- Job: the lower half of a clamp that holds a drone's arm tube above a frame plate. Each arm has two, 100 mm apart.
- Datum: the tube's axis. The tube is 35 mm across, and the plate's top face lies 25 mm below the axis.
- The plate is 2 mm thick, with 4.5 mm holes 22 mm either side of the axis. M4 x 12 screws come up through them.
- The upper half has 4.5 mm holes on the same lines. Its M4 bolts reach 13 mm below the axis.
- At the inner clamp a 4 x 10 mm dowel stands straight under the axis and enters a 4.03 mm hole in the tube. Its top ends 16 mm below the axis, flush with the tube's bore, and its foot stands 1 mm deep in a 4.3 mm hole in the plate. It sets the arm's reach and roll.
- Load in a hard pull-up: 790 N down at the inner clamp, 940 N up at the outer one.
- Used outdoors in dry weather; 600 a year.

The plate's screws and the upper half's bolts share two lines, so I tap one M4 hole right through on each. The bolts end 13 mm below the axis and the screws 15 mm below, so they don't meet.

The block is milled from 6061 plate, 54 mm wide and 10 mm thick along the tube. That leaves 2.5 mm between thread and tube, and 3 mm outside the thread. Under the tube 790 N presses on 35 x 10 mm, only 2.3 MPa.

The top face stops 0.4 mm below the axis. The two halves therefore never touch, and the bolts' pull goes into the tube.

A 3.98 mm reamed hole in the middle grips the dowel. Only the inner clamp needs it, but with the hole in every piece there is one part to make and stock. The outer corners are rounded to 1 mm.

The model, in build123d:

```python
"""Root clamp. Screwed to the frame plate; the same two tapped holes take the upper half's bolts from above.

The tube's axis is Z, and +Y points down to the plate.
"""

from build123d import *

FRAME_GAP = 50
CLAMP_W = 54
CLAMP_T = 10
CLAMP_BOLT = 22
CLAMP_SLIT = 0.8
CAP_CROWN = 28
CAP_R = 4
ROOT_PIN = (4, 10)
TUBE_D = 35
PIN_PRESS = 0.02


def bores(d, depth, starts, way):
    """Holes to subtract, from their mouths along way."""
    return [Solid.make_cylinder(d / 2, depth, Plane(start, z_dir=way)) for start in starts]


bore = TUBE_D
wide = CLAMP_W
high = FRAME_GAP / 2
thick = CLAMP_T
holes = [(4, -CLAMP_BOLT), (4, CLAMP_BOLT), (ROOT_PIN[0] - PIN_PRESS, 0)]
ear = None

with BuildPart() as p:
    with BuildSketch() as s:
        with Locations((0, CLAMP_SLIT / 2)):
            Rectangle(wide, (ear or high) - CLAMP_SLIT / 2, align=(Align.CENTER, Align.MIN))
            if ear:
                Rectangle(CAP_CROWN, high - CLAMP_SLIT / 2, align=(Align.CENTER, Align.MIN))
        fillet([v for v in s.vertices() if abs(v.X) > wide / 2 - 0.01 or v.Y > high - 0.01], 1)
        if ear:
            fillet([v for v in s.vertices() if abs(abs(v.X) - CAP_CROWN / 2) + abs(v.Y - ear) < 0.01], CAP_R)
        Circle(bore / 2, mode=Mode.SUBTRACT)
    extrude(s.sketch, amount=thick / 2, both=True)
    for d, x in holes:
        add(bores(d, high, [(x, 0, 0)], (0, 1, 0)), mode=Mode.SUBTRACT)

result = p.part
```
